When a robot hand closes on a bottle, the bottle should come to rest on something soft that feels it. Design that cushion; we need 20 a year.

It is glued to a flat metal palm, with its centre as datum. Two finger roots turn beside it, 7 mm behind the datum and 28.5 mm to each side, each sweeping a radius of 15.7 mm. A distance sensor, 7.5 mm across, looks out of the palm 24 mm in front and 8 mm to one side.

The finger joints have a radius of 11 mm round axes that lie 7 mm above the palm, 7 mm behind the datum and 51 mm in front. Bottles and cups of 40 to 90 mm lie across the hand, midway between those axes, and must touch the cushion before the joints.

Under it goes a tactile film, 28 x 17 x 0.4 mm, centred on the datum. The film's lead goes straight down through a 6.2 mm hole in the palm, 4 mm in front of the datum. Expect drinks and wiping.

The cushion must be soft, washable and bonded to its film, so it is silicone, pressed and cured over the film in a small mould.

Height matters most. At 14 mm the top stands 7 mm above the joints' axes. A 90 mm bottle then rests on the front edge about 3 mm before it would touch the finger joints, and a 40 mm cup has far more in hand.

The finger roots leave 12.8 mm to each side of the middle. I take 11.5, so the pad is 23 mm wide and the roots turn 1.3 mm clear of it. It is 34 mm long, which ends about 3 mm short of the distance sensor.

The film lies in a 0.4 mm recess with an unbroken rim, 3 mm wide along the sides and 2.2 mm at the corners, so drinks stay out once the pad is glued. The sides have 4 degrees of draft, the corners a 6 mm radius and the top edge 3 mm, for release and easy wiping.

CAD program (FreeCAD, mm):

```python
"""Palm pad."""

import math
import FreeCAD as App
import Part
from FreeCAD import Vector

PALM_PAD = (34, 23)
PALM_PAD_H = 14
FILM_T = 0.4
FILMS = {"Link": (-7, 7, 12, 38), "Fingertip": (-6.5, 6.5, 12.8, 43), "Palm": (-14, 14, -8.5, 8.5)}


def rect(u0, u1, v0, v1, r, z=0):
    """A wire with rounded corners at height z."""
    up = Vector(0, 0, 1)
    return Part.Wire([
        Part.makeLine(Vector(u0 + r, v0, z), Vector(u1 - r, v0, z)),
        Part.makeCircle(r, Vector(u1 - r, v0 + r, z), up, 270, 360),
        Part.makeLine(Vector(u1, v0 + r, z), Vector(u1, v1 - r, z)),
        Part.makeCircle(r, Vector(u1 - r, v1 - r, z), up, 0, 90),
        Part.makeLine(Vector(u1 - r, v1, z), Vector(u0 + r, v1, z)),
        Part.makeCircle(r, Vector(u0 + r, v1 - r, z), up, 90, 180),
        Part.makeLine(Vector(u0, v1 - r, z), Vector(u0, v0 + r, z)),
        Part.makeCircle(r, Vector(u0 + r, v0 + r, z), up, 180, 270),
    ])


def pad(name, plan, height, edge):
    """A skin with drafted sides and a rounded crown, moulded over its sensor film."""
    u0, u1, v0, v1, r = plan
    inset = height * math.tan(math.radians(4))
    crown = rect(u0 + inset, u1 - inset, v0 + inset, v1 - inset, r - inset, height)
    skin = Part.makeLoft([rect(*plan), crown], True, True)
    skin = skin.makeFillet(edge, [e for e in skin.Edges if e.CenterOfMass.z > height - 0.01])
    film = Part.Face(rect(*FILMS[name], 1)).extrude(Vector(0, 0, FILM_T))
    return skin.cut(film)


def make_palm_pad():
    return pad("Palm", (-PALM_PAD[0] / 2, PALM_PAD[0] / 2, -PALM_PAD[1] / 2, PALM_PAD[1] / 2, 6), PALM_PAD_H, 3)


result = make_palm_pad()
Part.show(result)
```
